A rover's computer runs from six AA cells (14.3 × 50.3 mm) in a removable case. You have the main body; a lid closes its inner side at x = −7.4. Make one a year.

Origin in the middle of the case's place; x outward, y forward, z up.

- Shelf below: z = −28.2. Frame: x = −14.8. Posts: y = −63 and +65.
- A hold-down beam rests at z = 28.2, from x = 9.35 outward, y = −55 to 33.
- Lid: two 2.7 mm pegs at y = 57.2, z = ±18; a 20 mm wide latch at each end, barb 0.5 mm.
- Converter board: 18 × 46 mm, ST2.2 × 6.5 screws at y = −45, z = ±19.5.
- Rear end: snap-in switch, 8.4 × 4.2 mm, and two lead sleeves with 5.4 mm necks. All grip a 1.6 mm wall.

Cells weigh 0.14 kg. Contacts are push-in plates 0.4 mm thick. It is gripped by hand at each cell change.

Six cells standing side by side at 14.6 mm pitch take 87 mm of length, which leaves the rear for the board and switch. The outside is 122 × 56.4 mm, and 26.5 mm thick with the lid.

I print it in resin, open side up: one piece, many small slots, no mould. Long walls are 1.3 mm; the ends are 1.6 mm, as the switch and sleeves ask. Saddles hold the cells, and slotted ribs take the contacts. The slots end at x = 5, 7 mm short of the outer wall, and without a floor there a cell pushed in could drag its contact down with it. So the ribs run on unslotted, 1.3 mm deep, from x = 5 to the wall at x = 11.95, and the contacts stand on them.

Every second cell is turned round. A reversed cell is charged by the other five and can leak or burst. So + and − signs, 5 mm wide and raised by 0.5 mm, stand inside the outer wall, behind the two ends of each cell; the rearmost cell has its + at the top.

The long edges have a 4 mm radius for the hand. At the upper outer edge that curve would begin at x = 9.25, just where the hold-down beam starts, and leave it no flat to press on. There the corner is filled out almost square.

Each latch drops into a pocket 0.7 mm deep, which leaves 0.9 mm of end wall. Two posts carry the board. The top has a field raised by 2.5 mm, clear of the beam, with a ribbed thumb oval.

CAD program (CadQuery, mm):

```python
"""Battery case."""

import math
import cadquery as cq

PITCH = 8
TIGHT = 0.02
BOSS_D = 4.6
RESIN_PILOT = 1.9
CELL_D = 14.3
CELL_PITCH = 14.6
CELLS = 6
BAY_HALF = 26.9
CONTACT_T = 0.4
CAM_CABLE_D = 3.4
PACK, PACK_AT, PACK_WALL, PACK_END_WALL, PACK_R, PACK_NOSE_R, PACK_SPLIT = (26.5, 122, 56.4), (58.75, 75, 93.5), 1.3, 1.6, 4, 2.5, -7.4
PACK_STEP, PACK_STEP_SLANT, PACK_RAMP = 2.5, 45, (8, 37)  # the raised field on top: its height, its flank, and where it runs out
PACK_SWEEP = [(-15, -58), (-1, -30), (9, 4)]  # the arc of its edge
THUMB_GRIP, THUMB_AT, THUMB_DEEP, THUMB_RIBS = (11, 10), (-0.5, 1), 0.8, 3
PACK_CELLS_Y = 9
PACK_BOARD_Y = -45
PACK_PEGS = [(57.2, -18), (57.2, 18)]
PACK_END, PACK_LATCH, PACK_LATCH_X, PACK_BARB = PACK[1] / 2 - PACK_END_WALL, (20, 1.2), -1.5, 0.5  # the lid's latches
CRADLE_Y = (3 * PITCH, 13 * PITCH)


def about(size, middle=0):
    return middle - size / 2, middle + size / 2


def block(xs, ys, zs, r=0):
    """A rectangular pad or pocket, with corners of radius r along y."""
    spans = (xs, ys, zs)
    body = cq.Workplane("XY", origin=tuple(sum(s) / 2 for s in spans)).box(*[abs(s[1] - s[0]) for s in spans])
    return body.edges("|Y").fillet(r) if r else body


def rounds(points, d, span):
    """Round bosses or holes along x, placed by (y, z)."""
    return cq.Workplane("YZ", origin=(span[0], 0, 0)).pushPoints(points).circle(d / 2).extrude(span[1] - span[0])


def contact_places():
    """(side of the bay, place along the row, cells that it serves), so that the six cells lie in series."""
    row = cell_row()
    return [(-1 if i % 2 == 0 else 1, (row[i] + row[i + 1]) / 2, 2) for i in range(CELLS - 1)] + [(1, y, 1) for y in row[:: CELLS - 1]]


def contact_slots(xs):
    """Ribs at both ends of the cells, slotted for the contacts."""
    rib, slot = 1.3, CONTACT_T - TIGHT
    low, up = [block(xs, about(CELLS * CELL_PITCH, PACK_CELLS_Y), about(rib, side * (BAY_HALF - rib / 2))) for side in (-1, 1)]
    ribs = low.union(up)
    for side, y, cells in contact_places():
        more = (cells - 1) * CELL_PITCH
        ribs = ribs.cut(block(xs, about(7.4 + more, PACK_CELLS_Y + y), about(rib, side * (BAY_HALF - rib / 2))))
        ribs = ribs.cut(block(xs, about(10 + more, PACK_CELLS_Y + y), about(slot, side * (BAY_HALF - slot / 2))))
    return ribs


def cell_row():
    return [(i - (CELLS - 1) / 2) * CELL_PITCH for i in range(CELLS)]


def pack_crown():
    """The raised field on top: a slanted step sweeps across the rear half, and toward the front it runs out."""
    t, long, high = PACK
    top, (crest, foot), first, last = high / 2 + PACK_STEP, PACK_RAMP, PACK_SWEEP[0], PACK_SWEEP[-1]
    field = (
        cq.Workplane("XY", origin=(0, 0, high / 2))
        .moveTo(*first)
        .threePointArc(PACK_SWEEP[1], last)
        .lineTo(last[0], long)
        .lineTo(-t, long)
        .lineTo(-t, first[1])
        .close()
        .extrude(PACK_STEP + 1, taper=PACK_STEP_SLANT)
        .faces("<Z")
        .wires()
        .toPending()
        .extrude(-PACK_R)
    )
    # the ramp's arc leaves the top level at the crest
    run = foot - crest
    radius = (run**2 + PACK_STEP**2) / (2 * PACK_STEP)
    half = math.atan2(PACK_STEP, run)
    ramp = (
        cq.Workplane("YZ", origin=(-t, 0, 0))
        .moveTo(crest, top)
        .threePointArc((crest + radius * math.sin(half), top - radius * (1 - math.cos(half))), (foot, high / 2))
        .lineTo(foot, 0)
        .lineTo(long, 0)
        .lineTo(long, high)
        .lineTo(crest, high)
        .close()
        .extrude(2 * t)
    )
    return field.intersect(block((-t / 2, t), about(long), (0, top), r=PACK_R)).cut(ramp)


def pack_half(xs):
    t, long, high = PACK
    body = block(about(t), about(long), about(high), r=PACK_R)
    body = body.faces("<Y").edges().chamfer(0.8)
    body = body.faces(">Y").edges().fillet(PACK_NOSE_R)
    body = body.union(pack_crown())
    body = body.union(block((t / 2 - PITCH, t / 2), [y - PACK_AT[1] for y in CRADLE_Y], (high / 2 - PITCH, high / 2), r=0.8))  # ledge for the hold-down beam
    body = body.cut(block(about(t - 2 * PACK_WALL), about(2 * PACK_END), about(2 * BAY_HALF), r=PACK_R - PACK_WALL))
    body = body.union(rounds(PACK_PEGS, BOSS_D + 1, about(t - 1)))
    for z in (-14, 14):  # saddles for the cells
        body = body.union(block(about(t - 1), about(CELLS * CELL_PITCH + 2, PACK_CELLS_Y), about(1.6, z)))
    for y in cell_row():
        body = body.cut(cq.Workplane("XY", origin=(0, PACK_CELLS_Y + y, -20)).circle((CELL_D + 0.6) / 2).extrude(40))
    body = body.cut(block((PACK_SPLIT, 0), about((CELLS - 1) * CELL_PITCH + CELL_D + 0.6, PACK_CELLS_Y), about(40)))
    body = body.union(contact_slots((-5, 5)))
    return body.intersect(block(xs, about(200), about(100)))


PACK_BOARD_X, PACK_BOARD_HOLES, PACK_SWITCH_AT, PACK_LEADS_AT = 6, [(0, -19.5), (0, 19.5)], (-1, 18), [(4, -15.6), (-1, -22.5)]
SWITCH_BODY = (8.4, 4.2, 4)
PACK_SIGN, PACK_SIGN_Z = (5, 1.2, 0.5), 19.5  # polarity signs: width, stroke and rise; their distance from the cells' middle

t, long, high = PACK
posts = [(PACK_BOARD_Y + y, z) for y, z in PACK_BOARD_HOLES]
part = pack_half((PACK_SPLIT, t))
for side in (-1, 1):  # below the slots the ribs run on whole to the outer wall: a floor for the contacts
    part = part.union(block((5, t / 2 - PACK_WALL), about(CELLS * CELL_PITCH, PACK_CELLS_Y), (side * (BAY_HALF - 1.3), side * (BAY_HALF + 0.1))))
wide, stroke, rise = PACK_SIGN
sign_x = (t / 2 - PACK_WALL - rise, t / 2 - 1)
for i, y in enumerate(cell_row()):  # polarity signs behind the cells' ends; the rearmost cell has its + at the top
    plus = (-1) ** i * PACK_SIGN_Z
    for z in (plus, -plus):
        part = part.union(block(sign_x, about(wide, PACK_CELLS_Y + y), about(stroke, z)))
    part = part.union(block(sign_x, about(stroke, PACK_CELLS_Y + y), about(wide, plus)))
part = part.union(rounds(posts, BOSS_D, (PACK_BOARD_X, t / 2 - 1)))
part = part.cut(rounds(posts, RESIN_PILOT, (PACK_BOARD_X, t / 2 - 0.8)))
part = part.cut(rounds(PACK_PEGS, 3, (PACK_SPLIT, PACK_SPLIT + 4)))
part = part.cut(block((PACK_LATCH_X, PACK_LATCH_X + 3), about(2 * (PACK_END + PACK_BARB + 0.2)), about(PACK_LATCH[0] + 1)))  # pockets for the lid's latches
part = part.cut(block(about(SWITCH_BODY[1] + 0.2, PACK_SWITCH_AT[0]), (-long / 2, 3 - long / 2), about(SWITCH_BODY[0] + 0.2, PACK_SWITCH_AT[1])))
part = part.cut(cq.Workplane("XZ", origin=(0, -long / 2, 0)).pushPoints(PACK_LEADS_AT).circle((CAM_CABLE_D + 2) / 2).extrude(-3))
grip = (  # ribbed oval for the thumb
    cq.Workplane("XY", origin=(*THUMB_AT, high / 2 + PACK_STEP))
    .ellipse(THUMB_GRIP[0] / 2, THUMB_GRIP[1] / 2)
    .rarray(1, THUMB_GRIP[1] / (THUMB_RIBS + 1.5), 1, THUMB_RIBS)
    .slot2D(THUMB_GRIP[0] - 4, 1)
    .extrude(-THUMB_DEEP)
)
part = part.cut(grip)

result = part
```
